On each side of a 11.8 kg outdoor rover, two of these parts, one either side of the main arm, carry the pivot of the front bogie. From the first fixing as datum, flat 26 mm spacers lie on a straight line at 0, 38.1 and 76.2 mm, and the bogie's 12.68 mm pivot tube at 152.4 mm; the tube has a flat 5.84 mm from its axis, facing away from the datum, and must not turn. Each fixing has #6 screws and 3.5 mm locating pins on a 19.56 mm circle, with screws along and across the line and pins on a diagonal at the first, but screws on a diagonal and pins across at the others; 26 mm round stops, circling the pivot at 38.1 mm, must be caught 57.3 degrees either side of the line, the load is 305 N vertical at the pivot with the line at 45 degrees, and 30 N across the part's face, the gap for the part is 3 mm, and 80 are needed a year.

Most of the load lies in the part's own plane, so a flat plate is enough: 2 mm 5052 aluminium, cut by laser, which leaves 1 mm of the gap free. The stops set its width. Half of it is 38.1 x sin 57.3° - 13 = 19.05 mm, so the plate is 38.1 mm wide, with round ends.

Bending is worst at the last fixing, 54 mm sideways from the pivot: 305 x 54 = 16.5 N m. On 390 mm³, with the holes taken out, that is 42 MPa. The 30 N across the face gives 30 x 38 = 1.14 N m on 12 mm³ at the spare hole pattern, or 95 MPa, half of yield.

Screws and pins change places by 45 degrees between fixings, so every pattern has eight 3.7 mm holes at 45 degrees and suits both.

The tube's seat needs a closer fit than a laser gives. The laser leaves an 11.2 mm hole, which is then milled to 12.7 mm with a keying flat 5.85 mm from the centre. A 5 mm cutter alone leaves the seat's two corners rounded to 2.5 mm, and the sharp edges of the tube's flat would foul them by 0.05 mm. So each corner has a 1.5 mm relief hole, centred 5.85 mm along the line and 2.47 mm to the side from the pivot, and drilled before the seat is milled. The rounding reaches 0.74 mm from the corner at most, so the hole takes in all of it, and the tube goes in.

The model, in build123d:

```python
"""Rocker plate."""

from math import cos, radians, sin
from build123d import *

CELL = 38.1
BIG_HOLE = 12.9  # passes a 1/2 inch tube
RUN_HOLE = 13.5  # clears a tube that turns in it
SMALL_HOLE = 3.7  # passes a #6 screw
CIRCLE_R = 9.78
PLATE_T = 2
TUBE_BORE = 12.7
FLAT = 0.5
RELIEF_D = 1.5  # clears the sharp edges of the tube's flat
Z = Vector(0, 0, 1)


def pierced(outline, holes):
    """A face with round holes (x, y, d)."""
    face = outline.face()
    return Face(face.outer_wire(), [*face.inner_wires(), *[Wire.make_circle(d / 2, Plane((x, y, 0))) for x, y, d in holes]]) if holes else face


def flat_piece(outline, holes, thickness):
    face = pierced(outline, holes)
    with BuildPart() as piece:
        extrude(face, amount=thickness, dir=Z, clean=False)
    return piece.part


PLATE_END = 4 * CELL


def link_plate(run_hole=None, end_hole=BIG_HOLE):
    """Five hub patterns in a row along X. run_hole: the one in which a tube turns."""
    circle = [(CIRCLE_R * cos(radians(a)), CIRCLE_R * sin(radians(a))) for a in range(0, 360, 45)]
    sizes = [RUN_HOLE if k == run_hole else BIG_HOLE for k in range(4)] + [end_hole]
    holes = [h for k, d in enumerate(sizes) for h in [(k * CELL, 0, d)] + [(k * CELL + x, y, SMALL_HOLE) for x, y in circle]]
    return flat_piece(Pos(PLATE_END / 2, 0) * SlotCenterToCenter(PLATE_END, CELL), holes, PLATE_T)


def tube_seat():
    """A 1/2 inch hole with a flat on +X, for the bogie's tube."""
    with BuildSketch() as seat:
        Circle(TUBE_BORE / 2)
        with Locations((TUBE_BORE - FLAT, 0)):
            Rectangle(TUBE_BORE, TUBE_BORE, mode=Mode.SUBTRACT)
        with Locations([(v.X, v.Y) for v in seat.vertices() if abs(v.Y) > 1]):
            Circle(RELIEF_D / 2)  # drilled before the seat is milled
    return seat.sketch


blank, seat = link_plate(end_hole=TUBE_BORE - 3 * FLAT), Pos(PLATE_END, 0) * tube_seat()
with BuildPart() as piece:
    add(blank)
    extrude(seat, amount=PLATE_T, dir=Z, mode=Mode.SUBTRACT)

result = piece.part
```
